- Carries the floor of a dish basket from below and forms part of both side walls.
- Datum: the basket's middle plane (x 0) and the sink's floor (z 0), in mm.
- Thirteen 2.5 mm wires lie across it, 21.7 apart from x −130.2 to 130.2, centres at z 17.
- Two loops of 4 mm wire pass outside its ends. Their inner faces are at x ±156.5, z 121, and x ±150.2, z 49. The upper loop's top is at z 123, and nothing may stand above it.
- At least 10 mm must stay free above the sink's floor.
- Load: up to 20 N of dishes, spread over the floor. The outermost two of the thirteen wires support it.
- Hot water and detergent, 75 °C; hands touch the ends.
- 140,000 a year, seven in each basket.

One U-shaped wire makes floor and both walls, so no end lies in the floor. Between its supports it sees 20 × 260 / 8 / 1.53 = 425 MPa. Drawn stainless 304 of 2.5 mm, yielding at 450 MPa, takes that; 2.2 mm wire would see about 620 MPa.

The floor run is centred at z 14.8, which leaves 13.5 mm free below. It overlaps the wires above by 0.3 mm, because resistance welding sinks them together. For the same reason the legs overlap the loops by 0.28 mm.

Both legs lean out 5 degrees, the slope between the two loops. The bends have a 9 mm centre-line radius, gentle enough for drawn wire. Two equal bends on a CNC bender make the piece symmetric, so with 140,000 to load a year it can go into the welding jig either way round. The tips finish level with the upper loop's top and are rounded by 0.5 mm.

The model, in CadQuery:

```python
"""Cross wire. Here z 0 is the centre line of its floor run, 14.8 mm above the sink's floor."""

from math import cos, radians, sin, tan
import cadquery as cq

WIDTH, HEIGHT = 321, 123
FRAME_D, WIRE_D = 4, 2.5      # loops and heavy cross wires; all other wires
LOOP_SETDOWN = 0.28           # the uprights sink this far into the loops at each weld, and are bent for it
FLOOR_SETDOWN = 0.6           # half of it is drawn; the rest strains nothing, it only lifts the cross wires before their tips are ground
LEAN = 5                      # walls, degrees outward
BEND_R = 9                    # floor to wall, on the centre line
TRIM, TIP_R = 0.3, 0.5        # the tips stand this far above the rim for welding; then they are ground level with it and rounded
RIM_Z, FLOOR_Z = HEIGHT - FRAME_D / 2, 17      # centre lines; the floor is the long wires'
CROSS_Z = FLOOR_Z - WIRE_D + FLOOR_SETDOWN / 2
SIDE_X = (WIDTH - FRAME_D) / 2

# A U whose legs sink into both loops by the set-down
lean = radians(LEAN)
inside = ((FRAME_D + WIRE_D) / 2 - LOOP_SETDOWN) / cos(lean)
at_rim = SIDE_X - inside
tip_z = HEIGHT - CROSS_Z

# Untrimmed tip and floor corner of the upright
tip_x = at_rim + tan(lean) * (HEIGHT + TRIM - RIM_Z)
floor_x = at_rim - tan(lean) * (RIM_Z - CROSS_Z)

# The bend starts and ends this far from the floor corner
setback = BEND_R * tan(radians(90 - LEAN) / 2)
bend_x, bend_z = floor_x + setback * sin(lean), setback * cos(lean)

path = (
    cq.Workplane("XZ")
    .moveTo(-tip_x, tip_z + TRIM)
    .lineTo(-bend_x, bend_z)
    .tangentArcPoint((-floor_x + setback, 0), relative=False)
    .lineTo(floor_x - setback, 0)
    .tangentArcPoint((bend_x, bend_z), relative=False)
    .lineTo(tip_x, tip_z + TRIM)
)

wire_end = cq.Plane(
    origin=(-tip_x, 0, tip_z + TRIM),
    xDir=(0, 1, 0),
    normal=(sin(lean), 0, -cos(lean)),
)
piece = cq.Workplane(wire_end).circle(WIRE_D / 2).sweep(path)

# Grind the tips level with the rim and round them
above_rim = (
    cq.Workplane("XY", origin=(0, 0, tip_z))
    .rect(WIDTH, 4 * WIRE_D)
    .extrude(TRIM + WIRE_D)
)
result = piece.cut(above_rim).faces("%PLANE").edges().fillet(TIP_R)
```
